- The moving column of a 6 t hydraulic jack: it carries 58.9 kN, at most 68 kN, from a screw down to a piston. Heights are from the piston's shoulder, on which it stands.
- Piston: shoulder 28 mm across, with a spigot 23.56 mm wide and 10 mm high above it. A plastic ring reaching out to 34.94 mm lies level with the shoulder and needs backing from above.
- Cylinder bore: 35 mm.
- Guide bush: bore 32.1 mm with an O-ring, slipped on from the top. Its underside is at 162 mm with the ram down, and must stop the ram after 160 mm.
- Extension screw: Tr22 x 4, 97 mm long below its saddle, full thread from 7 mm down. The saddle's flat underside, 27 mm across, rests at 180.5 mm. After 60 mm of travel a 21 mm washer on the screw's tip must meet a stop.
- 20,000 a year.

This is a column, a nut and a sliding face in one, so I take 42CrMo4, turned from thick tube, threaded and ground outside to 32 mm.

The weakest section is round the spigot: 68 kN on 370 mm² is 184 MPa. The highest stress is at the top, where the saddle bears on a ring from 24 to 27 mm at about 560 MPa. The steel must therefore be quenched and tempered.

The thread is only 28 mm long, with a 23 mm bore above and below. It starts 9 mm down, clear of the screw's neck, and ends 37 mm down, where the washer meets it after 60 mm.

A flange at the foot, 34.7 mm wide and 2 mm high, backs the plastic ring and meets the bush after 160 mm. The seat for the spigot is 23.5 mm, a press fit. The top is chamfered down to 29 mm, which leads the bush's O-ring over the edge.

The model, in CadQuery:

```python
"""Ram. Its top is z = 0. The flange at its foot backs the plastic ring and meets the guide bush."""

from math import radians, tan
import cadquery as cq

CLOSED_HEIGHT = 215
FLOOR = 13
EDGE = 0.5
SMALL_EDGE = 0.3
RAM_D, RAM_CHAMFER_H, RAM_CHAMFER_W = 32, 3, 1.5
RAM_BORE, NUT_DOWN, NUT_L, FLANGE_D, FLANGE_H = 23, 9, 28, 34.7, 2
SPIGOT_D = 23.5
SPIGOT_L = 10
PAD_H = 0.5
LAND_H = 5.5
CUP_GROOVE = 5.5
CUP_BACKING_T = 1.5
THREAD_D, PITCH, THREAD_CREST_GAP, THREAD_ROOT_W, THREAD_ANGLE = 22, 4, 0.25, 1.4, 30
SADDLE_H = 7
STUD_R = 1.5
SCREW_NECK_L = 5
CUP_HEEL = PAD_H + LAND_H + CUP_GROOVE
PISTON_H = CUP_HEEL + CUP_BACKING_T
RAM_L = CLOSED_HEIGHT - SADDLE_H - STUD_R - FLOOR - PISTON_H
NUT_BORE = THREAD_D - PITCH
NUT_ROOT_R = THREAD_D / 2 + THREAD_CREST_GAP
THREAD_END = SCREW_NECK_L + PITCH / 2


def thread_turn(root_r, depth):
    """One turn of the trapezoidal groove, rising from z = 0 on +x; it opens outward if depth is positive."""
    mouth = THREAD_ROOT_W / 2 + abs(depth) * tan(radians(THREAD_ANGLE / 2))
    helix = cq.Workplane(obj=cq.Wire.makeHelix(PITCH, PITCH, root_r))
    return (
        cq.Workplane("XZ")
        .polyline([(root_r, -THREAD_ROOT_W / 2), (root_r + depth, -mouth), (root_r + depth, mouth), (root_r, THREAD_ROOT_W / 2)])
        .close()
        .sweep(helix, isFrenet=True)
    )


nut_end, seat_end, flange = -NUT_DOWN - NUT_L, SPIGOT_L + 2 - RAM_L, FLANGE_H - RAM_L
ram = (
    cq.Workplane("XZ")
    .polyline([
        (SPIGOT_D / 2, SMALL_EDGE - RAM_L), (SPIGOT_D / 2 + SMALL_EDGE, -RAM_L), (FLANGE_D / 2, -RAM_L), (FLANGE_D / 2, flange), (RAM_D / 2, flange),
        (RAM_D / 2, -RAM_CHAMFER_H), (RAM_D / 2 - RAM_CHAMFER_W, 0), (RAM_BORE / 2 + EDGE, 0), (RAM_BORE / 2, -EDGE), (RAM_BORE / 2, -NUT_DOWN),
        (NUT_BORE / 2, -NUT_DOWN), (NUT_BORE / 2, nut_end), (RAM_BORE / 2, nut_end), (RAM_BORE / 2, seat_end), (SPIGOT_D / 2, seat_end),
    ])
    .close()
    .revolve(360, (0, 0, 0), (0, 1, 0))
)
groove = thread_turn(NUT_ROOT_R, -PITCH / 2 - EDGE)
for turn in range(1, NUT_L // PITCH + 3):
    ram = ram.cut(groove.translate((0, 0, -THREAD_END + PITCH / 2 - turn * PITCH)))

result = ram
```
